Everything in a 4.4 kg round cleaning robot stands on this part. Coordinates are from the floor under the centre, y aft, z up.

The wheel arms pivot at y −57, z 35 on journals of 28 mm (x ±107) and 8 mm (x ±154), with up to 22 N per wheel. A hood screwed down over each wheel holds the upper halves of its bearings. The floating brush hangs on 5 mm pegs at y −70, z 22, held down by two screwed clamps. A 135 × 38 × 38 mm battery enters from below at y −102.5, rests on a screwed-on bottom cover and reaches z 52; a circuit board lies above at z 57. The caster's 7 mm stem is at y −147. Two mop gear units, open underneath, stand at z 22 with 15 mm hubs at (±66, 103). The 176 × 50 mm dust bin stands at y 13 to 63.

A bumper of 177.6 mm inner radius moves back 4 mm over the front edge, which may scrape door sills. Yearly need: 200,000.

So many seats in one plane call for a single moulding, and PC-ABS takes the knocks. It is a disc 350 mm across and 2.6 mm thick, set 2.3 mm aft so that the bumper clears it at full travel. The wells for battery, caster and bin rise from the floor and stiffen it.

The wheel pivots get only the lower half of each bearing, bored 28.25 and 8.25 mm. The arms are laid in from above, and the mould needs no side cores there. The brush pegs lie in half grooves for the same reason. Under the mop units the floor itself closes the gear cases, which saves two covers.

Tall screw posts are 7.4 mm across at the top and hollow from below, with walls of about 1.8 mm, so they don't leave sink marks. The front half of the lower edge has a 2.2 × 1.6 mm chamfer that rides up on a sill instead of butting against it.

CAD program (CadQuery, mm):

```python
"""Chassis."""

from math import atan2, cos, degrees, radians, sin, tan
import cadquery as cq

DRAFT = 1
RIB_DRAFT = 0.6
WALL = 2
FILLET = WALL / 2
PLAY, BOND = 0.3, 0.1
PILOT, CLEAR, BOSS = 2.45, 3.3, 6.4  # for ST2.9


def both(*points):
    """Each point, then its mirror image in x."""
    return [(side * x, *rest) for x, *rest in points for side in (1, -1)]


def polar(r, angle, centre=(0, 0)):
    return centre[0] + r * cos(radians(angle)), centre[1] + r * sin(radians(angle))


FLOOR_D = 350
FLOOR_Y = 2.3
FLOOR_Z0 = 19.4
FLOOR_Z1 = 22
BELLY_Z = 12
NOSE_CHAMFER = (2.2, 1.6)
SHELL_SCREWS, SHELL_SEAT_Z = both((88, -128), (137, 70), (81, 142)), 71
BELLY_SCREWS = both((30, -132), (92, -88), (99, 27))
BATTERY_L, BATTERY_W, BATTERY_Y = 135, 38, -102.5
BATTERY_SOCKET, BATTERY_SOCKET_Z, BATTERY_CUTOUT = (-52, -69), 35, (16, 8)
BOARD_Z = 57
BOARD_SCREWS = both((76, -131), (76, -76))
SENSOR_SCREWS, SENSOR_Z = both((46, -139)), 41
CLIFF_SENSORS = [(x, y, degrees(atan2(y, x)) + 90) for x, y in both((36, -158), (137, -89), (158, 52))]
CARPET_SENSOR = (-84, -104)
SPEAKER = (-112, 92)
BUMPER_GUIDES = both((73, -146), (167, -22))
BUMPER_SPRING_X = 57
BUMPER_SPRING_Y = -147
BUMPER_SPRING_Z = 30
GATES = both((91, -138.5))
CASTER = (0, -147)
CASTER_TOP_Z = 27.8
CASTER_BOSS_Z = 37
SIDE_BRUSH = (108, -110)
SIDE_EARS = [polar(17, a, SIDE_BRUSH) for a in (40, 225)]
BIN_W = 176
BIN_Y0 = 13
BIN_Y1 = 63
BIN_Z1 = 74
BIN_LATCH_Y = 27
BIN_LATCH_Z = 66
BOOT_WALL = 1.2
FAN = (0, 113)
FAN_EAR_Z = 52
FAN_SCREWS = both((33, 85)) + [(-15, 155)]
EXHAUST_X = -124
EXHAUST_Z = 34
EXHAUST_WALL = 1.5
DUCT_X0 = 94
DUCT_X1 = 126
DUCT_Y0 = 41
FINE = 0.6
COARSE = 0.8
PINION_TEETH = 12
WHEEL_TEETH = 45
FIRST_X = FINE * (PINION_TEETH + WHEEL_TEETH) / 2
SECOND_X = 2 * FIRST_X
OUTPUT_X = SECOND_X + COARSE * (PINION_TEETH + WHEEL_TEETH) / 2
LAYERS = [(2.6, 6.1), (6.7, 10.7), (11.3, 16.8)]
KEEPER_Z = 6.8
CASE_H = 17.4
PIN_HOLE = 2.55
PIN_Z = 0.7
TRAIN_PIN_L = 20
WHEEL_D = 70
PIVOT_Y = -OUTPUT_X
AXLE_Z = WHEEL_D / 2
SLEEVE_D, TRUNNION_D = 28, 8
HOOD_X0 = 107
HOOD_X1 = 156.8
HOOD_Y0 = -75.5
HOOD_Y1 = 39
HOOD_SCREWS = [(121, -81), (140, 44.5), (102, 13)]
ROLLER_Y = -20
TUNNEL_X0 = -104.5
TUNNEL_X1 = 81
BRUSH_PIVOT_Y = -70
BRUSH_ARM_X = 22
BRUSH_PEG_D = 5
BRUSH_CLAMPS = both((BRUSH_ARM_X + 6.5, BRUSH_PIVOT_Y + 8))
INLET_W, INLET_Z0, INLET_Z1, BOOT_SEAT_Y = 56, 42, 57, 10.4
PAD = (66, 103)
MOP_TURN = 30
MOP_TOP_Z, MOP_SCREWS = FLOOR_Z1 + CASE_H, [(12, 25.5), (12, -25.5)]


def discs(points, d, start, end, draft=0):
    """Round prisms, of diameter d at start; they narrow on the way to end by the draft."""
    h, way = abs(end - start), cq.Vector(0, 0, 1 if end > start else -1)
    ends = [cq.Vector(x, y, start) for x, y in points]
    if draft:
        tip = d / 2 - h * tan(radians(draft))
        solids = [cq.Solid.makeCone(d / 2, tip, h, at, way) for at in ends]
    else:
        solids = [cq.Solid.makeCylinder(d / 2, h, at, way) for at in ends]
    return cq.Workplane().newObject(solids)


def plate(w, h, at, start, end, draft=0, r=0, turn=0):
    """A rectangular prism, drawn at start; it narrows on the way to end by the draft."""
    sketch = cq.Sketch().rect(w, h)
    if r:
        sketch = sketch.vertices().fillet(r)
    return (
        cq.Workplane("XY", origin=(0, 0, start))
        .placeSketch(sketch)
        .extrude(end - start, taper=draft)
        .rotate((0, 0, 0), (0, 0, 1), turn)
        .translate((at[0], at[1], 0))
    )


def rect(x0, x1, y0, y1, start, end, draft=0, r=0):
    return plate(abs(x1 - x0), abs(y1 - y0), ((x0 + x1) / 2, (y0 + y1) / 2), start, end, draft, r)


def tub(solid, r):
    """A prism whose far edge is rounded."""
    return solid.faces(">Z").edges().fillet(r)


def spun(profile, start, sweep):
    """A profile of (radius, z), revolved about the floor's axis."""
    return (
        cq.Workplane("XZ")
        .polyline(profile)
        .close()
        .revolve(sweep, (0, 0), (0, 1))
        .rotate((0, 0, 0), (0, 0, 1), start)
        .translate((0, FLOOR_Y, 0))
    )


def bosses(body, points, root, tip, floor):
    """Screw bosses from root to tip, cored from the tip to floor."""
    body = body.union(discs(points, BOSS, tip, root, -RIB_DRAFT))
    return body.cut(discs(points, PILOT, tip, floor, RIB_DRAFT))


def posts(body, points, under, root, tip, d=7.4, grip=9):
    """Tall bosses, hollow from the underside up to the screw's pilot hole."""
    body = body.union(discs(points, d, tip, root, -DRAFT))
    body = body.cut(discs(points, d - 3.2, tip - grip - 1.5, under - 0.01, -DRAFT))
    return body.cut(discs(points, PILOT, tip, tip - grip, RIB_DRAFT))


def on_mops(x, y=0):
    """A point in the frames of both pad units: the spindle on z, the motor along x."""
    points = []
    for side in (1, -1):
        angle = 90 + side * MOP_TURN
        points.append(polar(y, angle + 90, polar(x, angle, (side * PAD[0], PAD[1]))))
    return points


SADDLES = [(HOOD_X0, SLEEVE_D, 36), (HOOD_X1 - 2.4, TRUNNION_D, 16)]  # x, journal, width
FLOOR_SCREWS = both(*HOOD_SCREWS) + both(*SIDE_EARS) + BRUSH_CLAMPS
BATTERY_TOP_Z = BELLY_Z + WALL + BATTERY_W + PLAY


def battery_well(start, end, inset=0):
    return plate(BATTERY_L + 10.2 - 2 * inset, BATTERY_W + 6.6 - 2 * inset, (0, BATTERY_Y), start, end, DRAFT, 5 - inset)


def socket_well(start, end, inset=0):
    """Beside the battery and open to the bottom cover: the pack's plug is pushed in here."""
    return plate(30 - 2 * inset, 18 - 2 * inset, BATTERY_SOCKET, start, end, DRAFT, 3.5 - inset)


def nose_chamfer():
    """Under the front half of the floor's edge: a door sill that passes below the bumper lifts the robot."""
    r, (run, rise) = FLOOR_D / 2, NOSE_CHAMFER
    return spun([(r - run, FLOOR_Z0), (r + run, FLOOR_Z0), (r, FLOOR_Z0 + rise)], 190, 160)


def bin_prism(inset, start, end, draft):
    return rect(inset - BIN_W / 2, BIN_W / 2 - inset, BIN_Y0 + inset, BIN_Y1 - inset, start, end, draft, 6 - inset)


FAN_DUCT_W = 52

z0, z1, low = FLOOR_Z0, FLOOR_Z1, BELLY_Z + WALL + 0.2
body = discs([(0, FLOOR_Y)], FLOOR_D, z0, z1).cut(nose_chamfer())

# rear rim, with a gap for the emptying duct
rim = [(FLOOR_D / 2 - 2.2, z1), (FLOOR_D / 2, z1), (FLOOR_D / 2 - 0.5, z1 + 3), (FLOOR_D / 2 - 2, z1 + 3)]
for start, sweep in ((2, 40), (60, 118)):
    body = body.union(spun(rim, start, sweep))

# wells of the battery, its socket, the caster and the bin
body = (
    body.union(tub(battery_well(z1, BATTERY_TOP_Z + WALL), FILLET + WALL))
    .union(tub(socket_well(z1, BATTERY_SOCKET_Z + WALL), FILLET + WALL))
    .union(tub(discs([CASTER], 44, z1, CASTER_TOP_Z + WALL, DRAFT), FILLET + WALL))
    .union(plate(22, 6, (0, CASTER[1] + 21), z1, CASTER_TOP_Z + 1.5, DRAFT))
)
body = body.edges(cq.selectors.BoxSelector((-80, -171, z1 - 0.1), (80, -55, z1 + 0.1), boundingbox=True)).fillet(FILLET)
body = (
    body.union(discs([CASTER], 11.5, CASTER_TOP_Z + 1, CASTER_BOSS_Z, DRAFT))
    .cut(tub(battery_well(z0, BATTERY_TOP_Z, WALL), FILLET))
    .cut(tub(socket_well(z0, BATTERY_SOCKET_Z, WALL), FILLET))
    .cut(tub(discs([CASTER], 40.2, z0, CASTER_TOP_Z, DRAFT), FILLET))
    .cut(discs([CASTER], 7.25, CASTER_TOP_Z, CASTER_BOSS_Z, RIB_DRAFT))
    .cut(plate(*BATTERY_CUTOUT, BATTERY_SOCKET, BATTERY_SOCKET_Z, BATTERY_SOCKET_Z + WALL, r=1))
)
well = (
    bin_prism(-2.6, z1, BIN_Z1 - PLAY, RIB_DRAFT)
    .cut(bin_prism(-0.4, BIN_Z1, z1 - 1, DRAFT))
    .union(rect(-INLET_W / 2 - 8, INLET_W / 2 + 8, BOOT_SEAT_Y - 2.3, BIN_Y0 - 1, z1, INLET_Z1 + 6, RIB_DRAFT))
    .cut(rect(-INLET_W / 2 - 5.8, INLET_W / 2 + 5.8, BOOT_SEAT_Y - 0.3, BIN_Y0 + 5, 80, z1 - 1, RIB_DRAFT))
    .cut(rect(-INLET_W / 2 - 1.9, INLET_W / 2 + 1.9, 0, BIN_Y0 + 2, 80, INLET_Z0 - BOOT_WALL, DRAFT))
    .cut(plate(BIN_W + 20, 18, (0, BIN_LATCH_Y), 80, BIN_LATCH_Z - 5, DRAFT))
    .cut(rect(-43, 43, BIN_Y1 - 5, 80, 80, z1 - 1, DRAFT))
    .cut(rect(75, 100, DUCT_Y0 - 2, 80, 80, z1 - 1, DRAFT))
)
body = body.union(well)

# tongues that locate the two welded ducts
inner = WALL + BOND
fan_tongue = (
    discs([FAN], FAN_DUCT_W - 2 * inner, z1, z1 + 1.2)
    .cut(discs([FAN], FAN_DUCT_W - 2 * inner - 2.4, z1, z1 + 1.2))
    .intersect(rect(-50, 50, FAN[1] - 5, 200, z1, z1 + 1.2))
)
body = (
    body.union(fan_tongue)
    .union(rect(DUCT_X0 + inner, DUCT_X0 + inner + 1.2, 70, 115, z1, z1 + 1.2))
    .union(rect(DUCT_X1 - inner - 1.2, DUCT_X1 - inner, 70, 115, z1, z1 + 1.2))
    .union(rect(DUCT_X0, DUCT_X0 + 10, DUCT_Y0 + inner, DUCT_Y0 + inner + 1.2, z1, z1 + 1.2))
)
# carries the mouth of the exhaust duct
rib_top = EXHAUST_Z - EXHAUST_WALL
flare = (rib_top - z1) * tan(radians(RIB_DRAFT))
body = body.union(rect(EXHAUST_X + 0.5 - flare, EXHAUST_X + 2 + flare, 108 - flare, 119 + flare, z1, rib_top, RIB_DRAFT))

# wheel openings and the lower halves of the arms' bearings
for side in (1, -1):
    body = body.union(rect(side * (HOOD_X0 - 1), side * (HOOD_X0 + 2.4), PIVOT_Y - 8, PIVOT_Y + 8, z0, z0 - 2))
    body = body.cut(rect(side * (HOOD_X0 + 2.6), side * (HOOD_X1 - 2.6), HOOD_Y0 + WALL, HOOD_Y1 - WALL, z0 - 3, z1, r=2))
    for x, d, w in SADDLES:
        body = body.union(rect(side * x, side * (x + 2.4), PIVOT_Y - w / 2, PIVOT_Y + w / 2, z1, AXLE_Z - 0.2, RIB_DRAFT))
        journal = cq.Workplane("YZ", origin=(side * (x - 2), PIVOT_Y, AXLE_Z)).circle((d + 0.25) / 2).extrude(side * 5)
        body = body.cut(journal)

# opening and pivots of the floating brush
for side in (1, -1):
    body = body.union(plate(16, 11, (side * (BRUSH_ARM_X + 3), BRUSH_PIVOT_Y), z0, z0 - 2.2, r=1))
body = body.cut(rect(TUNNEL_X0 - 1, TUNNEL_X1 + 16, ROLLER_Y - 28.5, ROLLER_Y + 28, z0 - 3, z1, r=2))
body = body.cut(rect(TUNNEL_X1 - 3, TUNNEL_X1 + 16, ROLLER_Y - 46, ROLLER_Y, z0 - 3, z1, r=2))
for side in (1, -1):
    body = body.cut(plate(4.6, 34, (side * BRUSH_ARM_X, BRUSH_PIVOT_Y + 11), z0 - 3, z1))
    peg = cq.Workplane("YZ", origin=(side * BRUSH_ARM_X, BRUSH_PIVOT_Y, z1)).circle((BRUSH_PEG_D + 0.25) / 2).extrude(side * 9.5)
    body = body.cut(peg)

# screw bosses
body = (
    body.union(discs(FLOOR_SCREWS, BOSS, low, z0, -RIB_DRAFT))
    .cut(discs(FLOOR_SCREWS, PILOT, z1, low, RIB_DRAFT))
    .cut(discs(BUMPER_GUIDES, CLEAR, z0, z1))
    .union(discs(BELLY_SCREWS, BOSS, z1 + 8, z1, -RIB_DRAFT))
    .cut(discs(BELLY_SCREWS, PILOT, z0, z1 + 6.5, RIB_DRAFT))
)
body = posts(body, SHELL_SCREWS, z0, z1, SHELL_SEAT_Z)
body = posts(body, BOARD_SCREWS, z0, z1, BOARD_Z)
body = posts(body, FAN_SCREWS, z0, z1, FAN_EAR_Z)
body = posts(body, SENSOR_SCREWS, z0, z1, SENSOR_Z)

# under each pad unit the floor closes the gear case
body = bosses(body, [s for x, y in MOP_SCREWS for s in on_mops(x, y)], z1, MOP_TOP_Z - WALL, z1)
motors, firsts, seconds = [on_mops(OUTPUT_X - x) for x in (0, FIRST_X, SECOND_X)]
# tubes that end just short of a motor's pinion, so that it can't walk off its shaft
body = body.union(discs(motors, 7.6, MOP_TOP_Z - KEEPER_Z, z1, -RIB_DRAFT))
body = body.cut(discs(motors, 5.3, MOP_TOP_Z - KEEPER_Z, z1, RIB_DRAFT))
pin_end = MOP_TOP_Z - PIN_Z - TRAIN_PIN_L
body = (
    body.union(discs(firsts, 5.6, MOP_TOP_Z - LAYERS[2][0], z1, -RIB_DRAFT))
    .union(discs(firsts + seconds, 5.6, z0, pin_end - 1.2))
    .cut(discs(firsts + seconds, PIN_HOLE, pin_end - 0.2, MOP_TOP_Z - LAYERS[2][0], -RIB_DRAFT))
)
for pins, mouth in ((firsts, MOP_TOP_Z - LAYERS[2][0]), (seconds, z1)):
    body = body.cut(discs(pins, 4, mouth, mouth - 1.1, 35))  # lead-in for the pins
body = (
    body.union(discs(both(PAD), 19, z0, z1 + 0.3))
    .cut(discs(both(PAD), 15.25, z0 - 1, z1 + 1))
    .cut(discs(both(SIDE_BRUSH), 12, z0, z1))
    .cut(discs([(0, (BIN_Y0 + BIN_Y1) / 2)], 6, z1, z1 - 0.8, 20))  # clears the scar of the bin's gate
)

# pockets of the sensors and the speaker, seats of the bumper springs
for x, y, turn in CLIFF_SENSORS:
    body = (
        body.union(plate(19, 10, (x, y), z1, z1 + 3, r=1.5, turn=turn))
        .cut(plate(16.1, 7.1, (x, y), z1, z1 + 3, turn=turn))
        .cut(plate(13, 4.5, (x, y), z0, z1, r=1, turn=turn))
    )
for gate in GATES:
    body = body.union(plate(15, 9, gate, z1, z1 + 3, r=1.5)).cut(plate(12.1, 6.1, gate, z1, z1 + 3))
body = (
    body.union(discs([CARPET_SENSOR], 19, z1, z1 + 3))
    .union(discs([SPEAKER], 31, z1, z1 + 3))
    .cut(discs([CARPET_SENSOR], 16.1, z1, z1 + 3))
    .cut(discs([SPEAKER], 28.1, z1, z1 + 3))
    .cut(discs([CARPET_SENSOR], 13, z0, z1))
    .cut(discs([SPEAKER] + [polar(7.5, 60 * k, SPEAKER) for k in range(6)], 5, z0, z1))
)
for x in (BUMPER_SPRING_X, -BUMPER_SPRING_X):
    body = body.union(rect(x - 6, x + 6, BUMPER_SPRING_Y, BUMPER_SPRING_Y + 2.2, z1, BUMPER_SPRING_Z + 5, RIB_DRAFT))
    for side in (1, -1):
        body = body.union(rect(x + side * 3.7, x + side * 5.6, BUMPER_SPRING_Y - 5, BUMPER_SPRING_Y + 1, z1, BUMPER_SPRING_Z + 4, RIB_DRAFT))
    body = body.union(rect(x - 1, x + 1, BUMPER_SPRING_Y - 5, BUMPER_SPRING_Y + 1, z1, BUMPER_SPRING_Z - 3.7, RIB_DRAFT))

result = body
```
